A slotted air cylinder needs a strip that keeps dust out of its slot and lets the carriage pass.

- The slot is 5 mm wide, in a barrel 456 mm long. The strip lies in a bed 16.4 mm wide and 0.2 mm deep.
- Magnets beside the slot must draw it back down behind the carriage.
- Under the carriage it rises 6.6 mm over a run of 38 mm, stays level for 34 mm and comes down the same way. This wave travels the full stroke on every pass.
- At each end an M3 screw stands on the centre line, 11.3 mm from the barrel's end, and may shift 0.8 mm either way. A plate under it clamps the strip.
- Dust and light chips fall on it.
- 3,000 a year.

The strip must be springy, rustproof and magnetic, which points to hardened 420 stainless; an austenitic grade would hardly be drawn by the magnets.

It is 16 by 0.2 mm, so it lies flush in its bed and covers 5.5 mm on each side of the slot. The rise of 6.6 mm over 38 mm makes arcs of 56 mm radius. Bending stress is 200,000 × 0.2 / (2 × 56) = about 355 MPa, well inside the elastic range of hardened strip.

The ends are forked by a 3.4 mm slot that reaches 14.1 mm in from the barrel's end. That clears the screw at the inner end of its shift, and the band can be slid out from under a loosened plate. It is bought slit to width with rounded edges. One slot punched between two bands and cropped across forks both ends. Each end stops 0.3 mm inside the barrel.

CAD program (build123d, mm):

```python
"""Outer band."""

import math
from build123d import *

STROKE = 300
DEAD_LENGTH = 100  # end face to the carriage's centre at the end of the stroke
LENGTH = STROKE + 2 * DEAD_LENGTH
CARRIAGE_X = 8  # where the carriage stands, from mid-stroke
CAP_LENGTH = 22
BARREL_LENGTH = LENGTH - 2 * CAP_LENGTH
BODY_HALF = 18
BAND_T = 0.2
OUTER_BAND_W = 16
BAND_SHORT = 0.3  # the outer band ends so far inside the barrel's end
TAKE_UP = 0.8  # the clamp screw may shift so far either way along the barrel
OUTER_WAVE = (BODY_HALF - BAND_T / 2, 6.6, 17, 38)
CLAMP_SCREW_AT = 11.3
CLAMP_HOLE_D = 3.4
FORK_TO = CLAMP_SCREW_AT + TAKE_UP + 0.3
LOAD_FACE = 31


def wave_arcs(wave):
    """Radius and angle of the two like arcs that make each flank of a band's wave."""
    _, rise, _, run = wave
    return (run**2 + rise**2) / (4 * abs(rise)), math.degrees(2 * math.atan(abs(rise) / run))


def wave_sketch(wave, shift, base, left, right):
    """In the XZ plane, from left to right: what lies between the height base and the wave, shifted upward square to itself."""
    rest, rise, crest, run = wave
    radius, angle = wave_arcs(wave)
    way = math.copysign(1, rise)
    top, foot = (crest, rest + rise + shift), (crest + run, rest + shift)
    turn = (crest + run / 2 + way * shift * math.sin(math.radians(angle)), rest + rise / 2 + shift * math.cos(math.radians(angle)))
    with BuildSketch(Plane.XZ) as sketch:
        with BuildLine():
            for side, end in ((1, right), (-1, left)):
                a, b, c = [(side * x, z) for x, z in (top, turn, foot)]
                RadiusArc(a, b, side * (way * radius + shift))
                RadiusArc(b, c, side * (-way * radius + shift))
                Polyline(c, (end, foot[1]), (end, base))
            Line((-crest, top[1]), top)
            Line((left, base), (right, base))
        make_face()
    return sketch.sketch


def band(wave, width, short):
    """A spring strip that is flat when free."""
    left, right = band_places(short)
    with BuildPart() as strip:
        extrude(wave_sketch(wave, BAND_T / 2, 0, left, right) - wave_sketch(wave, -BAND_T / 2, 0, left, right), amount=width / 2, both=True)
    return strip.part


def band_places(at):
    """Where a point so far inside each end of the barrel lies on a band, whose origin is under the carriage's middle."""
    return [side * (BARREL_LENGTH / 2 - at) - CARRIAGE_X for side in (-1, 1)]


with BuildPart() as strip:
    add(band(OUTER_WAVE, OUTER_BAND_W, BAND_SHORT))
    with BuildSketch(), Locations(*[(x, 0) for x in band_places(0)]):  # forked ends pass the clamp screws
        SlotCenterToCenter(2 * FORK_TO, CLAMP_HOLE_D)
    extrude(amount=LOAD_FACE, mode=Mode.SUBTRACT)

result = strip.part
```
